A pool robot drives and steers on two endless tracks, each of which must grip wet tile on floors and walls and take a pull of 84 N in rated use and 125 N in a jam. It runs round two wheels on fixed centres 208 mm apart and 91 mm above the floor, with no means of tensioning; measured from the wheel's inboard face, there is room between a flange and a cover from 1.7 to 36.3 mm, and the 78.5 mm radius rim has 70 grooves, 4.8 mm wide at the mouth and 4.2 at the floor, 3.1 mm deep up to 23 mm and 6.6 mm deep beyond, while a guide backs both runs 71.5 mm from the axle line. Expect chlorinated water, sun and grit, 10 to 35 °C, and 40,000 tracks a year.

Fixed centres mean that the track itself must stay in mesh when it slackens. EPDM stands chlorine and sun, and is pressed as one endless loop, so there is no joint to fail.

The band is 34 mm wide and moulded with a 78.5 mm inner radius, the same as the rim's, so it slides on unstretched. It has 128 inner teeth at 7.17 mm pitch. They stand 6.5 mm out of the band over the outer 12.5 mm and only 3 mm elsewhere, where the grooves are shallow. The mould parts at that step. On the rim, the deep teeth pass the guide with 0.5 mm to spare.

Outside are 64 lugs, 8 mm high, tapering from 7.5 to 4.4 mm. Pockets 4 mm deep in both ends make their edges softer.

A track of plain rubber, moulded 1 mm under the rim and stretched on, could jump in a jam. There, 125 N on 5.5 × 34 mm is 0.67 MPa. The rubber bears that, but without cords, at a modulus of about 5 MPa, it stretches by 13%, or 28 mm on a 208 mm run. The stretch from fitting takes up 6 mm of this; the other 22 mm go slack, and 17 mm (π × 5.5) are enough to lift the deep teeth out round half a wheel. Such a band would also carry the lug tips to 92 mm from the axles, and the robot would stand 1 mm too high.

So the band has endless polyester cords at 79.9 mm radius, where the tooth pitch matches the grooves, that stretch by no more than 0.5% at 125 N, or 1 mm on a run. They are wound over a first layer of rubber before the track is pressed. Cords do not stretch onto a rim, hence the 78.5 mm inner radius, which also puts the lug tips 91 mm from the axles. The loop, 918 mm long at the cords, may come out up to 1.5 mm long but never short, or it would not go on. That makes 2.5 mm of slack in a jam, where it now takes 20 mm (π × 6.5) to lift the deep teeth out. Tooth jumping must still be tested. The model below shows the track as one body, without the cords.

CAD program (build123d, mm):

```python
"""Track. The origin is midway between the axles, y is up, and z points outboard from the track's inboard edge, which lies 2 mm outboard of the wheel's inboard face."""

import math
from build123d import *

HEAVY_WALL = 3
DRAFT = 1
WHEELBASE, AXLE_Z = 208, 91
AXLE_Y = WHEELBASE / 2
TRACK_X, TRACK_W = 168, 34  # inner edge, width
BAND_IN, BAND_OUT, BAND_GRIP = 78.5, 83, 0  # radii of the band round a wheel, and by how much it is stretched onto the rim: its cords allow none
LUGS, LUG_ROOT, LUG_TIP, LUG_POCKET = 64, 7.5, 4.4, 4
GROOVES, TOOTH_H, TOOTH_ROOT, TOOTH_TIP = 70, 6.5, 4.2, 2.2  # the track's inner teeth, two to a lug; the centres are fixed, and the cords hold the slack in a jam to far less than lifts the deep teeth out
LOW_TOOTH_H = 3
PITCH_R = WHEELBASE * GROOVES / (2 * LUGS - GROOVES) / math.pi  # the polyester cords lie at this radius; they are not modelled
WHEEL_X = 166
WEB_Z = 20


def polar(radius, degrees):
    return radius * math.cos(math.radians(degrees)), radius * math.sin(math.radians(degrees))


def raised(outline, z0, z1, draft=DRAFT):
    """The outline lies at z0, and narrows by the draft on its way up or down to z1."""
    face = outline.faces()[0]
    face, rise = face if face.normal_at().Z > 0 else -face, (0, 0, abs(z1 - z0))
    solid = Solid.extrude_taper(face, rise, draft) if draft else Solid.extrude(face, rise)
    return Pos(0, 0, z0) * (solid if z1 > z0 else solid.mirror(Plane.XY))


def on_loop(s, radius):
    """The point at that radius from the line between the axles, s along the pitch line from the middle of the top run."""
    bend = math.pi * PITCH_R
    s = (s + AXLE_Y) % (2 * (WHEELBASE + bend))
    half, s = (1, s) if s < WHEELBASE + bend else (-1, s - WHEELBASE - bend)
    if s < WHEELBASE:
        return half * (s - AXLE_Y), half * radius
    x, y = polar(radius, 90 - math.degrees((s - WHEELBASE) / PITCH_R))
    return half * (x + AXLE_Y), half * y


TRACK_PITCH = 2 * (WHEELBASE + math.pi * PITCH_R) / LUGS


def track_blocks(count, rows):
    """Evenly spaced lugs or teeth; rows give radius and width at the foot and at the tip."""
    (r0, w0), (r1, w1) = rows
    def block(s):
        foot, tip = Vector(on_loop(s, r0)), Vector(on_loop(s, r1))
        side = (tip - foot).normalized().cross(Vector(0, 0, 0.5))
        return Face(Wire.make_polygon([foot + side * w0, tip + side * w1, tip - side * w1, foot - side * w0]))
    return [block(k * TRACK_PITCH * LUGS / count) for k in range(count)]


def track_outline(depth):
    """With inner teeth of that depth."""
    tip = TOOTH_ROOT + (TOOTH_TIP - TOOTH_ROOT) * (depth + 0.3) / (TOOTH_H + 0.3)
    with BuildSketch() as outline:
        SlotCenterToCenter(WHEELBASE, 2 * BAND_OUT)
        SlotCenterToCenter(WHEELBASE, 2 * (BAND_IN - BAND_GRIP), mode=Mode.SUBTRACT)
        add(track_blocks(LUGS, [(BAND_OUT - 0.5, LUG_ROOT), (AXLE_Z, LUG_TIP)]))
        add(track_blocks(2 * LUGS, [(BAND_IN + 0.3, TOOTH_ROOT), (BAND_IN - depth, tip)]))
    return outline.sketch


TOOTH_STEP = WHEEL_X + WEB_Z + HEAVY_WALL + 0.5 - TRACK_X  # the deep teeth begin outside the wheel's web

pockets = track_blocks(LUGS, [(BAND_OUT + 0.5, LUG_ROOT - 3.6), (AXLE_Z - 2, LUG_TIP - 2.2)])
with BuildPart() as track:
    extrude(track_outline(LOW_TOOTH_H), amount=TOOTH_STEP, dir=(0, 0, 1))
    extrude(Pos(0, 0, TOOTH_STEP) * track_outline(TOOTH_H), amount=TRACK_W - TOOTH_STEP, dir=(0, 0, 1))
    add([raised(face, z, z + way * LUG_POCKET, 0) for face in pockets for z, way in ((0, 1), (TRACK_W, -1))], mode=Mode.SUBTRACT)

result = track.part.solid()
```
